- Gives a small robot car its grip on desks, paper and classroom floors.
- Datum: the wheel's mid-plane on its axle, 21.8 mm above the floor.
- Rim: 38.4 mm diameter, with a seat 9.6 wide.
- At the mid-plane the rim has a rib 1.4 wide and 0.8 high.
- Outboard the seat ends at a flange of 39.2 mm diameter.
- Four notches, 3.7 wide and 4.0 long, are cut through the 1.2 mm rim from its inboard edge.
- The chassis edge is 6.6 inboard of the mid-plane.
- Load: 11.4 N radial when the car is pressed down; 49 N mm of drive at most.
- Fitted by hand without glue, and replaceable.
- 100,000 needed each year.

Grip and a glueless fit both call for soft rubber. I take natural rubber, pressed in a compression mould.

The axle height fixes the outside at 43.6 mm on the rim. The bore is 37.6 mm, so the tyre stretches 2 % on the rim and grips it. As moulded, the rubber is 2.65 mm thick, enough for a tread outside and a groove inside, with 1.1 mm left between them. The inner groove is 1.6 mm wide, 0.1 mm clear on each side of the rib, which keeps the tyre from walking off.

The program draws the tyre unstretched, as the mould makes it, with an outside of 42.9 mm. Rubber keeps its volume, so on the rim the outside grows to 2 x √(21.45² - 18.8² + 19.2²) = 43.6 mm. A tyre moulded at 43.6 mm would grow to 44.3 mm and lift the axle by 0.35 mm.

Friction alone might let it creep round the rim, so four keys, 3.5 mm wide and 3.9 long, stand in the notches. At 49 N mm each key takes 49 / (4 x 18.8) = 0.7 N.

The tread has a centre groove and two rows of 36 slanted grooves, 0.7 mm wide. The rows are half a block apart and the grooves slant by 25 degrees, so the blocks meet the floor in turn. The shoulders have a 1.1 mm radius.

CAD program (CadQuery, mm):

```python
"""Tyre."""

import math
import cadquery as cq

TYRE_D = 43.6  # on the rim
TYRE_W = 9.6
TREAD_BLOCKS, TREAD_DEPTH, TREAD_GROOVE, TREAD_SLANT, TREAD_SHOULDER = 36, 0.7, 0.7, 25, 1.1
TYRE_STRETCH = 0.8  # on the diameter
RIM_D = 38.4
RIM_WALL = 1.2
BEAD_H, BEAD_W = 0.8, 1.4  # a rib round the rim lies in a groove of the tyre and holds it sideways
KEYS, KEY_W, KEY_L = 4, 3.7, 4

inner, half = (RIM_D - TYRE_STRETCH) / 2, TYRE_W / 2
outer = math.sqrt(inner ** 2 + (TYRE_D ** 2 - RIM_D ** 2) / 4)  # as moulded; rubber keeps its volume, so on the rim it grows to TYRE_D / 2

section = (
    cq.Sketch()
    .push([((inner + outer) / 2, 0)])
    .rect(outer - inner, TYRE_W)
    .reset()
    .vertices(">X")
    .fillet(TREAD_SHOULDER)
    .reset()
    .push([(outer, 0)])
    .rect(2 * TREAD_DEPTH + 0.1, TREAD_GROOVE, mode="s")
    .reset()
    .push([(inner, 0)])
    .rect(2 * BEAD_H, BEAD_W + 0.2, mode="s")
    .reset()
)
tyre = cq.Workplane("XZ").placeSketch(section).revolve(360, (0, 0, 0), (0, 1, 0))

# two rows of slanted grooves, half a block apart
for way, start in ((1, 0), (-1, 180 / TREAD_BLOCKS)):
    groove = (
        cq.Workplane("XY")
        .box(2 * TREAD_DEPTH - 0.1, TREAD_GROOVE, (half + 0.4) / math.cos(math.radians(TREAD_SLANT)))
        .rotate((0, 0, 0), (1, 0, 0), way * TREAD_SLANT)
        .translate((0, 0, way * (half + 0.4) / 2))
        .val()
    )
    grooves = (
        cq.Workplane("XY")
        .polarArray(outer, start, 360, TREAD_BLOCKS)
        .eachpoint(lambda loc: groove.moved(loc))
    )
    tyre = tyre.cut(grooves)

keys = (
    cq.Workplane("XY")
    .workplane(offset=-half)
    .polarArray(RIM_D / 2, 0, 360, KEYS)
    .rect(2 * RIM_WALL, KEY_W - 0.2)
    .extrude(KEY_L - 0.1)
)

result = tyre.union(keys)
```
